Fifty a year: the upper plate of a robot's lift. From the lift axis (x, y), four posts 39 mm high stand at (±24, ±44) on the forearm. Three ball bushings, 19 x 55 mm, on a 48 mm circle at 60°, 180° and 300°, sit 8 mm deep in the forearm; their 10 mm rods and the 12 mm lift screw run on up through the plate. A nut turns in a 26 x 5 mm bearing on the axis and pushes up with 250 N at most; the plate must lift off it. A 10 mm shaft passes at (24, 0) and a 5 mm tube at 18 mm, 105°. The belt motor stands above (−80, 0), its plate screwed at ±12, ±27 from there, its 28 mm pulley reaching below. Cable guides fix at y = ±42, x = −96 and −74. A moving hanger passes at x −60 to −36 beyond y = 42, and a 5 mm cable sweeps from (−50, 29) to (−47, 41).

The bushings stand 55 − 8 − 39 = 8 mm into this plate, so 10 mm stock leaves a 2 mm floor over them. It is laser-cut from 6061, and all seats are bored from below in one set-up to keep the bushings parallel.

The nut bearing's seat is 5 µm over size, so the plate slides off. Pushed up by 250 N between posts 88 mm apart, the plate bends with 250 × 88 / 4 = 5.5 N m. Within the posts' width only 6.5 mm of full thickness remain across the middle, which gives 51 MPa at most; 6061 bears that easily.

Toward the motor the plate becomes a fork with a 42 mm gap. The motor drops in with its 28 mm pulley already fitted. Between posts and fork the sides draw in to y = ±34, 8 mm clear of the passing hanger, whose rear edge passes the fork's shoulder with about 4 mm, and an 11 mm notch frees the cable. The fork's edges are tapped M4 for the guides.

The part in build123d (millimetres):

```python
"""Bridge."""

import functools
import math
from build123d import *

RING_PLAY = 0.005  # of a bearing's ring that slides on its seat (h5, H6)
LEAD_IN = 0.3
PITCH = {2: 0.4, 2.5: 0.45, 3: 0.5, 4: 0.7, 5: 0.8, 6: 1}
CLEAR = {2: 2.4, 2.5: 2.9, 3: 3.4, 4: 4.5, 5: 5.5, 6: 6.6}
UP = (0, 0, 1)
DOWN = (0, 0, -1)
AHEAD = (1, 0, 0)
LEFT = (0, 1, 0)
RIGHT = (0, -1, 0)


def polar(radius, angle):
    return radius * math.cos(math.radians(angle)), radius * math.sin(math.radians(angle))


def circle_of(radius, count, start=0):
    return [polar(radius, start + k * 360 / count) for k in range(count)]


def corners(dx, dy, x=0, y=0):
    return [(x + i * dx, y + j * dy) for i in (-1, 1) for j in (-1, 1)]


ROD_R = 24
RODS = circle_of(ROD_R, 3, 60)
BUSHING_D = 19
BUSHING_SUNK = 8
ROD_HOLE_D = 12
B6803, NUT_HOLE_D = (17, 26, 5), 22
POSTS = corners(24, 44)
BRIDGE_T = 10
LIFT_MOTOR_X, FORK_GAP = -80, 42  # GT2 belt of 240
MOTOR_PLATE = (44, 68, 3)
MOTOR_PLATE_FEET = (12, 27)
LIFT_MOTOR_FEET = corners(*MOTOR_PLATE_FEET, x=LIFT_MOTOR_X)
ROLL_SENSOR_ANGLE = 105
SENSOR_TUBE_WAY = 7
ROLL_SENSOR_AT = polar(18, ROLL_SENSOR_ANGLE)
LOOP_R = 32
LOOP_FRONT = -44
LOOP_BACK = LOOP_FRONT - 2 * LOOP_R
GUIDE_Y = 42
GUIDE_X = (LOOP_BACK - 6, -64)
GUIDE_SCREW_X = (-96, -74)
CABLE_NOTCH = [(-50, 29), (-47, 41)]
CABLE_SLOT_W = 11


def at(x, y, z, way=UP):
    """A place whose z axis points along way."""
    return Location(Plane((x, y, z), x_dir=LEFT if way[0] else AHEAD, z_dir=way))


def on(spots, z, way=UP, x=0):
    return [at(x + u, v, z, way) for u, v in spots]


def outline(points, plane=Plane.XY, ease=fillet):
    """A face through corners (x, y); a third value rounds that corner."""
    with BuildSketch(plane) as sketch:
        Polygon(*[p[:2] for p in points], align=None)
        for x, y, size in (p for p in points if len(p) > 2):
            ease(sketch.vertices().sort_by_distance((x, y, 0))[0], size)
    return sketch.sketch


def section(points):
    """Half of a turned piece: corners (diameter, z); a third value chamfers that corner."""
    return outline([(p[0] / 2, *p[1:]) for p in points], Plane.XZ, chamfer)


@functools.cache
def cutter(*points):
    with BuildPart() as tool:
        revolve(section([(0, 0), *points]), Axis.Z)
    return tool.part


def cut(places, *points):
    with Locations(*places):
        add(cutter(*points), mode=Mode.SUBTRACT)


def holes(places, d, depth):
    cut(places, (d, 0), (d, -depth), (0, -depth))


def seats(places, d, depth):
    """Bores that fit, with a lead-in."""
    cut(places, (d + 2 * LEAD_IN, 0), (d, -LEAD_IN), (d, -depth), (0, -depth))


def tapped(places, m, depth):
    """Blind threads, drilled two pitches deeper."""
    core, drilled = m - PITCH[m], depth + 2 * PITCH[m]
    cut(places, (m, 0), (m, -depth), (core, -depth), (core, -drilled), (0, -drilled - 0.3 * core))


def lift_bores(x, z, way, thickness, bearing_seat):
    """What the forearm plate and the bridge share: seats for the bushings and a nut bearing, and the ways through."""
    seats(on(RODS, z, way, x), BUSHING_D, BUSHING_SUNK)
    seats([at(x, 0, z, way)], bearing_seat, B6803[2])
    holes([at(x, 0, z, way)], NUT_HOLE_D, thickness)
    holes(on([*RODS, (ROD_R, 0)], z, way, x), ROD_HOLE_D, thickness)
    holes(on([ROLL_SENSOR_AT], z, way, x), SENSOR_TUBE_WAY, thickness)
    holes(on(POSTS, z, way, x), CLEAR[4], thickness)


def cable_slot(ends, thickness, x=0):
    start, end = (Vector(x + u, v) for u, v in ends)
    with BuildSketch() as slot:
        SlotCenterPoint((start + end) / 2, end, CABLE_SLOT_W)
    extrude(slot.sketch, thickness, UP, mode=Mode.SUBTRACT)


GUIDE_TAPS = [at(x, way[1] * GUIDE_Y, BRIDGE_T / 2, way) for way in (RIGHT, LEFT) for x in GUIDE_SCREW_X]

(post_x, post_y), tail, fork, edge = POSTS[-1], LIFT_MOTOR_X - MOTOR_PLATE[0] / 2, MOTOR_PLATE[1] / 2, 6
left = [(post_x + 10, 0), (post_x + edge, post_y + edge, edge), (-post_x - edge, post_y + edge, edge), (-post_x - edge, fork, edge), (GUIDE_X[1], fork, 2), (GUIDE_X[1], GUIDE_Y, 2),
        (tail, GUIDE_Y, 2), (tail, FORK_GAP / 2), (LIFT_MOTOR_X + FORK_GAP / 2, FORK_GAP / 2, 5)]
with BuildPart() as piece:
    extrude(outline(left + [(p[0], -p[1], *p[2:]) for p in left[:0:-1]]), BRIDGE_T, UP)
    lift_bores(0, 0, DOWN, BRIDGE_T, B6803[1] + RING_PLAY)  # it lifts off its bearing for a new belt
    cable_slot(CABLE_NOTCH, BRIDGE_T)
    holes(on(LIFT_MOTOR_FEET, BRIDGE_T), 4, BRIDGE_T)
    tapped(GUIDE_TAPS, 4, 9.5)

result = piece.part
```
